In one corner of a chiller, the mains inlet shares a bay with a pump and cold hoses. Water may drip there, and none may reach live terminals. Your part keeps them apart.

Coordinates from the unit's middle (x), rear (y) and floor (z). The port panel's inner face is at x -76 and its outer face at -77.5; its top edge is at z 145 and its lower edge at z 34. The panel folds into a rear leg at y 10 to 11.5, which runs to x -21. The leg alone goes on down to the deck; two 7 mm driver holes pierce it at x -63, z 40 and 134. The inlet fills y 15.5 to 41.5 and z 56 to 128, with terminals to x -39.5. An earth stud at (-30, 22) rises to z 19.

The metal deck is at z 5.5, with M3 threads at x -9.5, y 17 and 35. The mains cables leave forward along the deck at x -42. Two lagged hoses pass at y 46, between z 48 and 97. A third bends across above the inlet's corner, from about (-17, 25) to (-38, 43), with its lagging down to z 149.5. Fitting is from above, after wiring. 230 V, 3,000 a year.

Water comes from above and from the front, so the part is a closed box with a roof, open only toward the panel, the panel's leg and the deck, and at one notch for the cables. The panel and its leg don't fill their sides wholly. Besides a fitting clearance of 0.3 to 1.4 mm between the front wall's edge and the panel, four gaps stay: below the panel's edge at z 34, at the leg's driver hole at z 40, a slit 2 to 4.5 mm wide between the leg's end and the hood's side wall, up to z 126, and about 4 mm between the panel's top edge and the roof. The first two lie below the inlet; the slit faces the rear, 18 mm past the terminals' ends; the last lies above the inlet, under the roof's overhang, with the inlet's body between it and the terminals. Water from above or from the front has no straight way through them to the terminals. Injection-moulded PC-ABS V0 insulates, resists flame and gives a one-piece shell without seams. The wall is 1.6 mm, with 1 degree of draft for a vertical pull.

The roof falls 3 degrees away from the panel and reaches 2.5 mm past the panel's outer face, covering its top edge. It passes about 1 mm under the third hose's lagging, so it can't be raised. At the rear, the panel's own leg serves as the wall up to z 126. Above that the hood has its own wall, which laps behind the leg for 19 mm, so a drip running down stays outside.

The cables leave through a notch in the front wall, at deck level: about 15 mm wide at the bottom and 12 mm at its top, z 24. Two M3 screws go through a 2.2 mm ear on the side away from the panel, where a driver reaches them from above.

The model, in CadQuery:

```python
"""Mains hood. With the port panel it shuts the inlet, its terminals and the earth stud off from the water."""

from math import radians, tan
import cadquery as cq

GAP = 0.3
DRAFT = 1
BASE_Z = 4
SHEET = 1.5
DECK = BASE_Z + SHEET
GROMMETS = [(-42, -1), (-42, 1), (8, -1), (8, 1)]
PANEL_X = -77.5
PANEL_TOP = 145
PANEL_REAR = 10
HOOD_X, HOOD_REAR, HOOD_FRONT, HOOD_TOP, HOOD_T, HOOD_FALL = -17.5, 8, 42.9, 150.5, 1.6, 3
HOOD_LAP_Z, HOOD_EAR, HOOD_SCREWS = 126, 2.2, [(-9.5, 17), (-9.5, 35)]


def pad(plane, w, h, r, length, draft=0):
    """A rounded rectangle that narrows from its plane by the draft."""
    less = length * tan(radians(draft))
    near = cq.Sketch().rect(w, h).vertices().fillet(r)
    far = cq.Sketch().rect(w - 2 * less, h - 2 * less).vertices().fillet(r - less)
    return (
        cq.Workplane(plane)
        .placeSketch(near, far.moved(cq.Location(cq.Vector(0, 0, length))))
        .loft(ruled=True)
    )


def hood_room(depth):
    """The hood's body; its roof falls away from the panel."""
    start = PANEL_X - 10
    top = cq.Plane(
        origin=((start + HOOD_X) / 2, (HOOD_REAR + HOOD_FRONT) / 2, HOOD_TOP + 1),
        xDir=(1, 0, 0),
        normal=(0, 0, -1),
    )
    above = (
        cq.Workplane("XY", origin=(PANEL_X, 0, HOOD_TOP - depth))
        .transformed(rotate=(0, HOOD_FALL, 0))
        .rect(300, 300)
        .extrude(20)
    )
    return (
        pad(top, HOOD_X - start - 2 * depth, HOOD_FRONT - HOOD_REAR - 2 * depth, 4 - depth, HOOD_TOP + 1 - DECK, -DRAFT)
        .cut(above)
        .faces(">Z")
        .edges()
        .fillet(HOOD_T + 0.6 - depth)
    )


ear = pad(cq.Plane(origin=(HOOD_X + 6, (HOOD_REAR + HOOD_FRONT) / 2, DECK)), 13, 26, 2, HOOD_EAR, DRAFT)

panel_side = (
    cq.Workplane("XZ", origin=(0, 60, 0))
    .polyline([
        (-150, 0),
        (PANEL_X + 3.2, 0),
        (PANEL_X + SHEET + GAP, PANEL_TOP + 0.5),
        (PANEL_X - 2.5, PANEL_TOP + 0.5),
        (PANEL_X - 2.7, 155),
        (-150, 155),
    ])
    .close()
    .extrude(60)
)

# below the lap, the panel's leg is its rear wall
rear = (
    cq.Workplane("YZ", origin=(-90, 0, 0))
    .polyline([(0, 0), (PANEL_REAR + 1.3, 0), (PANEL_REAR, HOOD_LAP_Z), (0, HOOD_LAP_Z)])
    .close()
    .extrude(90)
)

# the loom leaves at the floor
loom = (
    cq.Workplane("XZ", origin=(GROMMETS[0][0], 60, 0))
    .polyline([(-8, 0), (8, 0), (6, 24), (-6, 24)])
    .close()
    .extrude(25)
)

screws = cq.Workplane("XY", origin=(0, 0, DECK)).pushPoints(HOOD_SCREWS).circle(4 / 2).extrude(HOOD_EAR)

result = (
    hood_room(0)
    .union(ear)
    .cut(hood_room(HOOD_T))
    .cut(panel_side)
    .cut(rear)
    .cut(loom)
    .cut(screws)
)
```
